- Turning output of a hip gearbox: holds the last planets' pins and passes 32 N m, reversing, to an output arm.
- Datum: the arm's flat hub face, z = 0; the gears lie above.
- Main bearing: inner ring 30 mm bore, z 0 to 5, to be clamped between arm and carrier. The fixed outer ring starts at 35.8 mm diameter.
- Pins: four hardened rollers, 4 mm, on a 24 mm circle, from z -1.8 to 14. They also locate the arm, so their places must hold within 0.02 mm. Each takes 667 N at z 10.2.
- Planets: thrust washers 0.2 mm thick lie under them, and the gears start at z 6.2.
- A small bearing, 3 x 7 x 3 mm, sits on the axis from z 2.9 to 5.9. Its inner ring, 4.3 mm outside, spins.
- The arm's hub may be drilled inside a 20 mm circle.
- Needed: 60,000 a year; mass matters.

The bearing seats are concentric and the part is only 6 mm high, so it is turned from bar. 7075 keeps it light and still holds pressed pins and threads.

The body is 29.98 mm across, a slip fit for retaining compound. A flange of 33 mm, 1 mm thick, bears on the inner ring and stays clear of the outer one. The lower end stops at z 0.05, so the arm meets the ring first and clamps it.

The pin seats are 3.985 mm, a light press. They run right through, because the pins are overhung and need all the length there is. All four are reamed in one set-up to hold their places.

Six M2.5 threads on a 14 mm circle draw up the arm. They are turned at least 15° from the pins, which leaves 2.3 mm of metal between holes. Under the small bearing a 5.5 mm bore leaves a ledge for its outer ring only.

The model, in build123d:

```python
"""Output carrier. The arm's hub face, z = 0 in the brief, is at z = 3.5 here."""

import math
from build123d import *

def sin(degrees):
    return math.sin(math.radians(degrees))


def cos(degrees):
    return math.cos(math.radians(degrees))


def polar(r, degrees):
    return r * cos(degrees), r * sin(degrees)


def spaced(count, first=0):
    return [first + 360 * k / count for k in range(count)]


LEAD_IN = 0.3
SEAT_N7 = 0.014
BOND = 0.02  # play of a seat that takes retaining compound
BEARING_BORE = 30
BEARING_W = 5
BEARING_Z = 3.5
BEARING_TOP = BEARING_Z + BEARING_W
DECK_Z = 9.5
MODULE = 0.5
SUN_TEETH = 24
SLOW_TEETH = 24
SLOW_ANGLES = spaced(4)
SLOW_ORBIT = MODULE * (SUN_TEETH + SLOW_TEETH) / 2
PIN_SEAT = 3.985
CARRIER_FLANGE_D, CARRIER_Z, CARRIER_VENT = 33, BEARING_Z + 0.05, 5.5
FLANGE_SCREW_R, FLANGE_SCREW_ANGLES = 7, spaced(6, 15)
PILOT_D = 7
PILOT_Z = 6.4


def outline(plane, points, radius=0):
    """A closed polygon on a plane, its corners rounded; a point's third number is the radius of that corner alone."""
    with BuildSketch(plane) as sketch:
        with BuildLine():
            Polyline(*[point[:2] for point in points], close=True)
        make_face()
        if radius:
            fillet(sketch.vertices(), radius)
        for x, y, own in (point for point in points if len(point) > 2):
            fillet(sketch.vertices().sort_by_distance((x, y))[0], own)
    return sketch.sketch


def turned(profile, mode=Mode.ADD):
    """Revolves a profile of (radius, z) about z."""
    return revolve(outline(Plane.XZ, profile), Axis.Z, mode=mode)


def hole_circle(r, angles, d, z0, z1):
    with Locations(*[(*polar(r, a), (z0 + z1) / 2) for a in angles]):
        Cylinder(d / 2, z1 - z0, mode=Mode.SUBTRACT)


CARRIER_OUTSIDE = [(BEARING_BORE / 2 - LEAD_IN, CARRIER_Z), ((BEARING_BORE - BOND) / 2, CARRIER_Z + LEAD_IN), ((BEARING_BORE - BOND) / 2, BEARING_TOP), (CARRIER_FLANGE_D / 2, BEARING_TOP),
                   (CARRIER_FLANGE_D / 2, DECK_Z)]
CARRIER_INSIDE = [(PILOT_D / 2 + LEAD_IN, DECK_Z), ((PILOT_D - SEAT_N7) / 2, DECK_Z - LEAD_IN), ((PILOT_D - SEAT_N7) / 2, PILOT_Z), (CARRIER_VENT / 2, PILOT_Z), (CARRIER_VENT / 2, CARRIER_Z)]

with BuildPart() as part:
    turned(CARRIER_OUTSIDE + CARRIER_INSIDE)
    with Locations(*[(*polar(SLOW_ORBIT, a), DECK_Z) for a in SLOW_ANGLES]):
        CounterSinkHole(PIN_SEAT / 2, PIN_SEAT / 2 + LEAD_IN, DECK_Z, 90)
    hole_circle(FLANGE_SCREW_R, FLANGE_SCREW_ANGLES, 2.5, 0, DECK_Z)

result = part.part
```
